- Datum: the end of a motor shaft's stub, z outward. The stub is 3.99 js6.
- The part carries a glass code disc and a small magnet at up to 5,000 rpm.
- Disc: 20.5 mm outside, 7.06 mm bore, 1 mm thick, glued. A fixed mask lies at z = 2.8, and the gap to it must be set to 0.5 mm at assembly, then locked.
- Magnet: 5 x 1.5 mm, magnetised across, on the axis. A sensor on a board at z = 4 reads its field.
- A fixed floor lies at z = -4. A lamp holder comes within 5 mm of the axis up to z = -0.5. Its lamp stands under the disc up to z = 0.5, and comes within 6.15 mm of the axis.
- A thin straight tool can reach in at 15° and 135°, at z = -1.4.
- 30,000 a year.

The gap is set by hand, so the part must slide and then lock. A 4 H7 bore runs on the stub with 0.006 to 0.026 mm of play. Two M2 set screws, 120° apart, lock it through a 2.5 mm wall.

I turn it from 6061. Steel would draw the magnet's field away from the sensor. Bore, disc seat and spigot are cut in one chucking, so they run true to each other.

The body is 9 mm across, which clears the lamp holder. A flange of 10 mm, 0.8 mm thick, supports the glass and gives a tool something to lift by. A 7 mm spigot, as high as the disc is thick, centres it only to 0.03 mm, and the play on the stub adds up to 0.013 mm. Together that is an error of 0.29° at the tracks, 8.5 mm from the axis. So the disc must be centred by its tracks under a microscope, with the hub on a close mandrel, before the glue sets; 0.013 mm then remains. The magnet sits flush in the spigot's end in a 5.05 mm seat.

With a length of 5.5 mm and the gap set, 0.8 mm stays free above the fixed floor and the same between stub and magnet, and between lamp and disc. That is the room for tolerances and for setting the gap. Until it is locked, the hub must be held up by its flange, or the glass may come to rest on the lamp.

The model, in build123d:

```python
"""Encoder hub. Carries the code disc, and the turn magnet in its end; it slides on the shaft's stub until the set screws lock it.

Here z = 0 is the hub's inner end, 3.2 mm below the stub's end once the gap is set; z runs outward.
"""

from math import cos, radians, sin
from build123d import *

LEAD_IN = 0.3
DISC_T = 1
HUB_L, HUB_D, HUB_BORE, HUB_FLANGE_D, HUB_FLANGE_T, HUB_SPIGOT_D = 5.5, 9, 4, 10, 0.8, 7
SET_SCREW_H = 1.8
SET_SCREW_ANGLES = (15, 135)
TURN_MAGNET_T = 1.5
TURN_MAGNET_SEAT = 5.05
ABOVE = (Align.CENTER, Align.CENTER, Align.MIN)


def polar(radius, angle):
    return radius * cos(radians(angle)), radius * sin(radians(angle))


def half_section(*points):
    """A closed outline of (radius, height) points, to be revolved about Z."""
    with BuildSketch(Plane.XZ) as section:
        with BuildLine():
            Polyline(*points, close=True)
        make_face()
    return section.sketch


def radial(angle, radius, z):
    """A plane whose normal points away from the shaft."""
    return Plane(origin=(*polar(radius, angle), z), x_dir=(0, 0, 1), z_dir=(*polar(1, angle), 0))


seat, floor = HUB_L - DISC_T, HUB_L - TURN_MAGNET_T
bore, body, flange, spigot = HUB_BORE / 2, HUB_D / 2, HUB_FLANGE_D / 2, HUB_SPIGOT_D / 2
with BuildPart() as hub:
    revolve(half_section(
        (bore + LEAD_IN, 0), (body, 0), (body, seat - HUB_FLANGE_T), (flange, seat - HUB_FLANGE_T), (flange, seat), (spigot, seat),
        (spigot, HUB_L - 0.2), (spigot - 0.2, HUB_L), (TURN_MAGNET_SEAT / 2, HUB_L), (TURN_MAGNET_SEAT / 2, floor), (bore, floor), (bore, LEAD_IN)), Axis.Z)
    with Locations(*[radial(a, 0, SET_SCREW_H) for a in SET_SCREW_ANGLES]):
        Cylinder(2 / 2, HUB_D, align=ABOVE, mode=Mode.SUBTRACT)

result = hub.part
```
